A vacuum pump draws its oil through the hollow end of its shaft. This body spins on that end and holds a centrifugal valve, which must be open at 1,100 rpm and shut below 700 rpm, so that the pump doesn't flood when it stops. Running speed is 1,400 rpm.

- Shaft end: M8×1 thread, 7 mm long beyond a shoulder, with a 3 mm bore open at its tip.
- Weight: brass, 7 g, 9.9 mm in diameter, 13 mm long. A 4 mm rubber ball stands 1.3 mm out of its inner end; the outer end has a spring pocket 8 mm deep.
- Spring: 4.5 mm outside diameter, 14 mm free, 0.12 N/mm.
- Retaining pin: 3 × 16 mm, parallel to the shaft.
- Room: a 56 mm circle between stud nuts, 17 mm long from the shoulder.
- It runs submerged in mineral oil up to 80 °C.
- Yearly need: 3,000.

I turn a plain disc, 52 mm in diameter and 16 mm thick, from 6061-T6 bar, then drill it. It clears the nuts by 2 mm.

A 10 mm bore runs in from the rim to a flat seat 6 mm from the axis. The rubber ball closes a 2 mm port there, which leads to the space at the shaft's tip. A small port matters, because the vacuum holds the valve shut: 3.1 mm² × 0.1 N/mm² = 0.3 N.

The pin crosses the bore at 23 mm radius in a reamed press hole. It backs the spring and stops the weight after about 1.5 mm of lift. Shut, the spring is 9.5 mm long and presses with 0.54 N.

The weight's centre then lies 13 mm out. It displaces 0.7 g of oil, which spins with it, so it pulls like 6.3 g: 1.8 N at 1,400 rpm. Spring, vacuum and gravity together hold about 0.9 N, so it opens near 1,000 rpm.

Oil enters by a 3 mm hole in the outer face, beside the seat. The M8×1 thread is 8.5 mm deep, so the shaft's shoulder seats first.

The model, in CadQuery:

```python
"""Oil valve body."""

from math import radians, tan
import cadquery as cq

PRESS = 0.01
STUB_THREAD = 8
STUB_THREAD_L = 7
VALVE_D, VALVE_L, VALVE_Z, VALVE_BORE, VALVE_SEAT_R, VALVE_PORT, VALVE_PIN_R, VALVE_PIN_D = 52, 16, 9.5, 10, 6, 2, 23, 3
UP = (0, 0, 1)
DOWN = (0, 0, -1)
LEFT = (-1, 0, 0)


def rod(d, length, place=(0, 0, 0), along=UP):
    return cq.Workplane(cq.Plane(origin=place, normal=along)).circle(d / 2).extrude(length)


def drill(d, depth, place, along):
    point = d / 2 * tan(radians(20))
    tip = cq.Plane(origin=place, normal=along).location
    tool = (
        cq.Workplane("XZ")
        .polyline([(0, 0), (d / 2, 0), (d / 2, depth), (0, depth + point)])
        .close()
        .revolve(360, (0, 0, 0), (0, 1, 0))
    )
    return cq.Workplane(obj=tool.val().moved(tip))


body = rod(VALVE_D, VALVE_L)

# weight's bore
body = body.cut(rod(VALVE_BORE, VALVE_D / 2 - VALVE_SEAT_R, (VALVE_D / 2, 0, VALVE_Z), LEFT))

# seat
body = body.cut(drill(VALVE_PORT, 3, (VALVE_SEAT_R, 0, VALVE_Z), LEFT))

# oil inlet
body = body.cut(drill(3, 3, (VALVE_SEAT_R + 1, 0, VALVE_L), DOWN))

# pin
body = body.cut(rod(VALVE_PIN_D - 2 * PRESS, VALVE_L + 1, (VALVE_PIN_R, 0, VALVE_L), DOWN))

# stub
pitch = 1
depth = STUB_THREAD_L + 1.5
body = body.cut(drill(STUB_THREAD - pitch, depth + 3 * pitch, (0, 0, 0), UP))
body = body.cut(rod(STUB_THREAD, depth))

result = body
```
